On the end of a splined shaft in a robot's wrist sits a gear hub that must be clamped, together with the two bearings behind it, by a single M6 screw of class 12.9 in the shaft's end. The hub's face is Ø30 outside with a splined hole of about Ø20, and stands 0.5 mm beyond the shaft. The part to be designed bridges that hole under the screw's head and passes on its pull of about 14 kN. The gear's own pinion passes 17 mm from the shaft's axis, and a cover lies 28 mm beyond the hub. It turns in oil, and the clamping must not slacken over the years. 1,200 a year.

A screw head of Ø10 cannot span a Ø20 hole, so a thick round plate goes between them. It is Ø28, which overlaps the hub's face by 4 mm all round and stays 3 mm away from the passing pinion. The hole is Ø6.6.

The plate bends like a short beam between the screw's head and the hub. Across its diameter the moment is about 27 N m on a section of 89 mm³, or some 300 MPa at 5 mm thickness. At 3 mm it would be about 850 MPa.

Any settling under the head would cost clamp force. I therefore turn the plate from 42CrMo4 bar, harden and temper it, and grind both faces flat. Its edges are broken 0.3 mm. It needs no coating in oil.

CAD program (FreeCAD, mm):

```python
"""Cross end plate."""

import FreeCAD as App
import Part
from FreeCAD import Vector

CLEARANCE = {3: 3.4, 4: 4.5, 5: 5.5, 6: 6.6, 8: 9, 10: 11, 12: 13.5}  # ISO 273


def end_plate(d, thickness, screw):
    """A hardened plate on a shaft's end, through which one screw clamps all that the shaft carries."""
    edge = 0.3
    outside = Part.makeCylinder(d / 2, thickness)
    inside = Part.makeCylinder(CLEARANCE[screw] / 2, thickness + 2, Vector(0, 0, -1))
    piece = outside.cut(inside)
    rims = [e for e in piece.Edges if isinstance(e.Curve, Part.Circle)]
    return piece.makeChamfer(edge, rims)


CROSS_END_PLATE = end_plate(28, 5, 6)

result = CROSS_END_PLATE
Part.show(result)
```
